An aiming camera rides on a fire monitor and must look over the nozzle. Design what carries it; 40 are needed a year.

- Below is a machined pad, 90 mm above the jet's axis and 82 to its right, with two M6 threads 36 apart along the jet.
- The camera weighs 0.62 kg. Its foot is 60 x 26, with two M6 threads 36 apart, directly above the pad's. The lens looks along the jet, 33 above the foot and 66 ahead of its middle.
- The nozzle has a radius of 89 and ends 444 ahead of the pad's middle. The view over the nozzle must be clear to 15° below the jet's direction.
- Both pairs of screws must be reached with the camera in place.
- Jolts of 10 g, spray and wet smoke.

The lens is 378 mm behind the nozzle's end. To see 15° down it must stand 190 above the jet's axis, so the bracket needs at least 67 mm. I make it 94, which gives over 18°.

A C of folded sheet does the job: foot and top shelf with a wall along one side. The open side lets a spanner reach the lower screws and a key the upper ones. Both shelves have the same two 6.6 holes.

A sideways jolt puts 61 N on the camera, 127 mm above the foot: 7.7 N m. A wall 64 wide and 4.76 thick sees 32 MPa, far below the yield of 304.

Stainless 304 needs no paint in the spray. It is laser-cut and bent twice at a 6 mm inside radius. The holes lie 26 from the wall's outer face, so the screw heads clear the bends.

The model, in CadQuery:

```python
"""Camera bracket."""

import cadquery as cq

PLATE_5 = 4.76
BEND_RADIUS = {PLATE_5: 6}
CLEAR = {3: 3.4, 4: 4.5, 5: 5.5, 6: 6.6, 8: 9, 10: 11, 12: 13.5, 16: 17.5, 20: 22}  # clearance holes, ISO 273
BRACKET_H = 94


def make_camera_bracket():
    t, r = PLATE_5, BEND_RADIUS[PLATE_5]
    inside = (
        cq.Workplane("XY")
        .box(64, 42 - t, BRACKET_H - 2 * t, centered=(True, False, False))
        .translate((0, -26 + t, t))
        .edges("|X and <Y")
        .fillet(r)
    )
    return (
        cq.Workplane("XY")
        .box(64, 42, BRACKET_H, centered=(True, False, False))
        .translate((0, -26, 0))
        .edges("|X and <Y")
        .fillet(r + t)
        .cut(inside)
        .faces(">Z")
        .workplane(origin=(0, 0, BRACKET_H))
        .pushPoints([(-18, 0), (18, 0)])
        .hole(CLEAR[6])
    )


result = make_camera_bracket()
```
